On a pressure gauge's front plate, one small part has to guide the pointer spindle and hold the dial. Datum: the plate's rear face, measuring forward.

- Plate: 1 mm thick, with a 6.00 mm reamed hole.
- Spindle: 1.96 mm pivot, needing 0.04 mm of play. Its 3 mm shoulder stands at -0.9 mm and needs 0.2 mm of end play.
- Dial: 0.6 mm aluminium with a 6.2 mm hole, its back at 3.4 mm. It must be centred and removable.
- A bought round nut, M6 × 0.5 and 2 mm thick, clamps the dial.
- The pointer's hub, 3.2 mm in diameter, turns freely inside and reaches back to 4.7 mm.
- The pointer, with the wider part of its hub, starts at 6.7 mm.
- Runs dry. 50,000 a year.

Bearing and dial seat share an axis here, so turning both in one chucking from C260 bar centres the dial on the pointer.

A 6.03 mm seat presses into the plate, and a 6.8 mm lip is staked behind it. The rear end reaches -0.7 mm as a 4 mm thrust face, which gives the spindle its 0.2 mm. The bearing is 2.0 mm in bore and 2 mm long. Ahead of it the bore opens to 4 mm, clearing the pointer's hub by 0.4 mm all round.

In front of the plate a 9 mm flange, 2.4 mm thick, brings the dial to 3.4 mm. A plain 6 mm land centres it. The land is 0.5 mm long, shorter than the dial is thick, so the nut clamps the dial and not the bush. A 5.3 mm relief lets the threading tool run out. The bush ends at 6.0 mm, below the pointer.

The part in FreeCAD (millimetres):

```python
"""Dial bush."""

import FreeCAD as App
import Part
from FreeCAD import Vector

BEZEL_T = 0.5
DEPTH = 35.5
WINDOW_T = 2
CUSHION_FITTED = 1
DIAL_T = 0.6
DISH = 4.5
DIAL_ROOM = 1
BUSH_D, BUSH_HOLE, BUSH_BORE, BEARING_L, THRUST_D, THRUST_L = 9, 6, 4, 2, 4, 0.3
NUT_THREAD = 6
NUT_T = 2
LAND_L = 0.5
RELIEF_D = 5.3
RELIEF_L = 0.7
PAD_Z = 13.5
PLATE_T = 1
PLATE_GAP = 8
PIVOT_HOLE = 2
TIGHT = 0.03
STAKE_LIP, STAKE_T, BREAK = 0.8, 0.4, 0.2
WINDOW_Z = DEPTH - BEZEL_T - CUSHION_FITTED - WINDOW_T
DIAL_Z = WINDOW_Z - DIAL_ROOM - DIAL_T - DISH
COLUMN_Z = PAD_Z + PLATE_T
FRONT_Z = COLUMN_Z + PLATE_GAP
BUSH_Z, DIAL_GAP = FRONT_Z - STAKE_T - THRUST_L, DIAL_Z - FRONT_Z - PLATE_T
BUSH_STEPS = BUSH_Z - FRONT_Z, [
    (THRUST_D, THRUST_L), (BUSH_HOLE + STAKE_LIP, STAKE_T), (BUSH_HOLE + TIGHT, PLATE_T), (BUSH_D, DIAL_GAP),
    (NUT_THREAD, LAND_L), (RELIEF_D, RELIEF_L), (NUT_THREAD, DIAL_T + NUT_T - LAND_L - RELIEF_L)]


def stepped(z, steps):
    """A round piece along z."""
    pieces = []
    for d, length in steps:
        pieces.append(Part.makeCylinder(d / 2, length, Vector(0, 0, z)))
        z += length
    return pieces[0].multiFuse(pieces[1:]).removeSplitter()


steps = BUSH_STEPS

part = stepped(*steps)
top_edge = max(part.Edges, key=lambda e: e.CenterOfMass.z)
part = part.makeChamfer(BREAK, [top_edge])
part = part.cut(Part.makeCylinder(BUSH_BORE / 2, BUSH_D, Vector(0, 0, steps[0] + BEARING_L)))
part = part.cut(Part.makeCylinder(PIVOT_HOLE / 2, 2 * BUSH_D, Vector(0, 0, -BUSH_D)))

result = part
Part.show(result)
```
